A walk-behind carrier's handlebar stands on a 3 mm steel deck by a foot plate 110 mm long and 10 mm thick. Two M8 x 25 bolts, 80 mm apart fore and aft, come down through foot and deck, and this part receives them underneath. Measured from the bolt line, the inner face of the deck's 50 mm high side beam lies 65 mm outboard. The operator may push or lift with 300 N at the grip, 597 mm behind the foot's centre, which pulls up to 2.1 kN on one bolt. One fitter has to tighten the bolts from above, with the deck already in place. Build 240 a year, for outdoor use.

A 3 mm deck can neither hold an M8 thread nor take the handlebar's leverage, so the pad has to do both and lead the force into the beam. It is a plain S235 plate, 110 x 85 x 10 mm, laser-cut, then drilled and tapped in a jig.

The 110 mm length matches the foot above. The 85 mm width runs from 20 mm inboard of the bolts to the beam's face, where the pad is welded; it is welded to the deck as well.

Of each 25 mm bolt, 13 mm lie in foot and deck. The other 12 mm fill the pad's whole 10 mm of thread, eight turns, and stand out by 2 mm. With the threads in the pad, the bolts go in from above and no nut has to be held.

CAD program (CadQuery, mm):

```python
"""Handlebar pad.

The origin is the middle of its underside. X runs fore and aft and Y outboard: the bolt line lies at Y = -22.5 and the beam's face at Y = 42.5.
"""

import cadquery as cq

SIDES = (1, -1)  # the two bolts, fore and aft
THICK = 10
BEAM = (50, 50, 3)
JACK_Y = 280
BAR_Y = 190
BAR_FOOT, BAR_BOLTS = (110, 38), 80
BAR_PAD_Y = (BAR_Y - 20, JACK_Y - BEAM[0] / 2)  # under the deck, up to its beam

length = BAR_FOOT[0]
width = BAR_PAD_Y[1] - BAR_PAD_Y[0]
thickness = THICK
holes = [(s * BAR_BOLTS / 2, BAR_Y - sum(BAR_PAD_Y) / 2) for s in SIDES]

result = (
    cq.Workplane("XY")
    .box(length, width, thickness, centered=(True, True, False))
    .faces(">Z")
    .workplane(origin=(0, 0, 0))
    .pushPoints(holes)
    .hole(8)
)
```
